The back of a hollow, wedge-shaped toy module is a flat seat, 31 x 26 mm before its edges are rounded, on which a tail or a block is held by magnetism. The piece wanted here is that seat, and it closes the module for good.

Measured from the middle of the seat's outside, z inward:
- The shell's rim meets it at z = 1.5. The shell's walls are 1.7 mm thick; the two on the 26 mm sides lean in by 15 degrees.
- A 7 mm ball magnet sits behind the middle. It must turn freely, and its pole must come within 0.8 mm of the outside to pull on a block with 5.6 N.
- Inside, a liner bridges the ball: its feet end at z = 3.15, its opening is 10.2 mm wide along y with 0.8 mm radii in the upper corners, and its underside, at z = 8.2, stops the ball.
- A child's thumb presses with 110 N. The module is dropped from 850 mm and washed in warm water.
- 10,000 pieces a year are needed.

The magnet's pull depends on thin plastic over its pole, while the thumb load asks for a thicker seat. I make the floor 1.7 mm and thin it to 0.8 mm only at the bottom of a round-ended pocket. The pocket is 7.4 mm across, so the 7 mm ball can turn.

A boss 9.6 mm across guides the ball and stands 8.05 mm high. That clears the liner's opening by 0.3 mm a side and stops 0.15 mm short of its underside, so the liner, not the boss, sets the ball's room. In the opening's upper corners, though, a sharp rim would run 0.02 mm into their 0.8 mm radii. The rim therefore has a 0.3 mm chamfer, which leaves about 0.1 mm there.

ABS, injection moulded, welds to the shell. The parting line is at the seam, where the 1.5 mm edge rounding is widest, and a plain two-part mould is enough. A spigot 1.5 mm high and 1.2 thick locates the lid with 0.15 mm play. Outside it, a ridge 0.3 mm high melts to seal the joint all round.

The model, in build123d:

```python
"""Wedge lid."""

import functools
from math import cos, radians, sin, tan
from build123d import *

SIDE = 30.0                                   # edge of the hexagon that two blocks make
DEPTH = SIDE * sin(radians(60))               # a block's long face to its short face
THICK = 26.0
EDGE_R = 1.5
DRAFT = 0.6                                   # degrees; blocks and wedges have it outside only on the sides that never mate
WALL = 1.7                                    # blocks, wedges and seats: 21 MPa under a thumb's 110 N
INSIDE_R = 0.5
ROOT_R = 0.4
PLAY, LEAD_IN = 0.15, 0.3                     # on each side, between the pieces of one module
SPIGOT_H, SPIGOT_W = 1.5, 1.2                 # locates a lid
SPIGOT_LEAN = 3
DIRECTOR_W, DIRECTOR_H, DIRECTOR_LEAN = 0.6, 0.3, 40  # energy director: melts into the other piece
OVERRUN = 1.0                                 # how far a feature runs on into its neighbour
BALL = 8.0                                    # N52, in blocks and legs: two balls 9.6 apart pull with 6.8 N
SMALL_BALL = 7.0                              # N52, in wedges and tails: 5.6 N on a block's ball, 4.3 N between wedge and tail
SKIN = 0.8
BALL_PLAY = 0.4                               # lets a ball turn its poles to any neighbour
BOSS_WALL = 1.1
SMALL_POCKET = SMALL_BALL + BALL_PLAY
SMALL_POCKET_IN = SKIN + SMALL_POCKET / 2
BLADE_T, SLOT_LEAD = 1.6, 5                   # a liner's blade, and the flare of its slots in degrees
NOSE = 30                                     # degrees
WEDGE_L = 2 * SIDE * cos(radians(NOSE / 2))
WEDGE = (4 * SIDE * sin(radians(NOSE / 2)), WEDGE_L, 90 - NOSE / 2)
SEAM = Plane.XY.offset(EDGE_R)                # lid to shell, where the rounded edge ends
FLOOR = Plane.XY.offset(WALL)                 # the inside of a main face


@functools.cache
def prism(shape, inset=0.0):
    """A block or wedge with rounded edges; with an inset, the room inside it, open at the main face."""
    length, height, flank = shape
    slope = tan(radians(flank))
    half, top = length / 2 - inset / sin(radians(flank)), height - inset
    crown = [(half - top / slope, top), (top / slope - half, top)] if half * slope > top + EDGE_R else [(0, half * slope)]
    with BuildPart() as body:
        with BuildSketch(Plane.XZ):
            Polygon((-half, 0), (half, 0), *crown, align=None)
        extrude(amount=THICK, both=True)
        with BuildSketch(Plane.YZ):
            Trapezoid(THICK - 2 * inset, 2 * SIDE, 90 - DRAFT, align=(Align.CENTER, Align.MIN))
        extrude(amount=length, both=True, mode=Mode.INTERSECT)
        if inset:
            fillet(body.edges().filter_by(lambda edge: edge.center().Z > PLAY), INSIDE_R)
        else:
            fillet(body.edges(), EDGE_R)
    return body.part


@functools.cache
def prism_lid(shape, end_lean=SPIGOT_LEAN, director_out=0.0):
    """The main face of a block or wedge, with the spigot that enters the shell and the energy director round it."""
    with BuildPart() as spigot:
        add(prism(shape, WALL + PLAY))
        split(bisect_by=SEAM)
        split(bisect_by=SEAM.offset(SPIGOT_H), keep=Keep.BOTTOM)
        top = spigot.faces().sort_by(Axis.Z)[-1]
        size = top.bounding_box().size
        chamfer(top.edges(), LEAD_IN)
        with BuildPart(mode=Mode.SUBTRACT) as window:
            for down in (-OVERRUN, EDGE_R + SPIGOT_H - WALL):
                with BuildSketch(SEAM.offset(SPIGOT_H - down)):
                    Rectangle(size.X - 2 * (SPIGOT_W + down * tan(radians(end_lean))), size.Y - 2 * (SPIGOT_W + down * tan(radians(SPIGOT_LEAN))))
            loft(ruled=True)
            fillet(window.edges().filter_by(lambda edge: edge.center().Z < EDGE_R + SPIGOT_H), ROOT_R)
    with BuildPart() as lid:
        add(prism(shape))
        split(bisect_by=SEAM, keep=Keep.BOTTOM)
        size = lid.part.bounding_box().size
        with BuildSketch(SEAM), Locations((director_out / 2, 0)):
            for inset, mode in (((WALL - DIRECTOR_W) / 2, Mode.ADD), ((WALL + DIRECTOR_W) / 2, Mode.SUBTRACT)):
                RectangleRounded(size.X + director_out - 2 * inset, size.Y - 2 * inset, EDGE_R - inset, mode=mode)
        extrude(amount=DIRECTOR_H, taper=DIRECTOR_LEAN)
        add(spigot.part)
    return lid.part


@functools.cache
def pocket(ball=BALL):
    """A round-bottomed, drafted hole for a ball: centred on the ball, open toward +z."""
    r = (ball + BALL_PLAY) / 2
    with BuildPart() as hole:
        with BuildSketch(Plane.XZ):
            with BuildLine():
                RadiusArc((r, 0), (0, -r), r)
                Polyline((0, -r), (0, DEPTH), (r + DEPTH * tan(radians(DRAFT)), DEPTH), (r, 0))
            make_face()
        revolve(axis=Axis.Z)
    return hole.part


def boss_sizes(ball):
    """The radius of the boss round a ball behind a main face, and the height of what stops the ball."""
    return (ball + BALL_PLAY) / 2 + BOSS_WALL, SKIN + ball + BALL_PLAY


@functools.cache
def seat_boss(ball, tabs=()):
    """The boss of a ball behind a main face, with a slot for each tab of a liner."""
    r, stop = boss_sizes(ball)
    with BuildPart() as boss:
        with BuildSketch(Plane.XY.offset(stop - PLAY)):
            Circle(r)
        extrude(amount=SKIN + PLAY - stop, taper=-DRAFT)
        with BuildSketch(FLOOR):
            Circle(r + OVERRUN)
        extrude(amount=SKIN - WALL)
        fillet(boss.edges().filter_by_position(Axis.Z, WALL - PLAY, WALL + PLAY).sort_by(SortBy.LENGTH)[0], ROOT_R)
        apex = stop - PLAY + r - LEAD_IN  # of a 45-degree cone that chamfers the rim, to clear the corner radii of the liner's opening
        Cone(apex, 0, apex, align=(Align.CENTER, Align.CENTER, Align.MIN), mode=Mode.INTERSECT)
        for side, length in zip((-1, 1), tabs):
            with BuildSketch(Plane.XY.offset(stop - length)), Locations((0, side * r)):
                Rectangle(BLADE_T + 2 * PLAY, 4 * BOSS_WALL)
            extrude(amount=length, taper=-SLOT_LEAD, mode=Mode.SUBTRACT)
    return boss.part


with BuildPart() as lid:
    add(prism_lid(WEDGE))
    add(seat_boss(SMALL_BALL))
    with Locations((0, 0, SMALL_POCKET_IN)):
        add(pocket(SMALL_BALL), mode=Mode.SUBTRACT)

result = lid.part
```
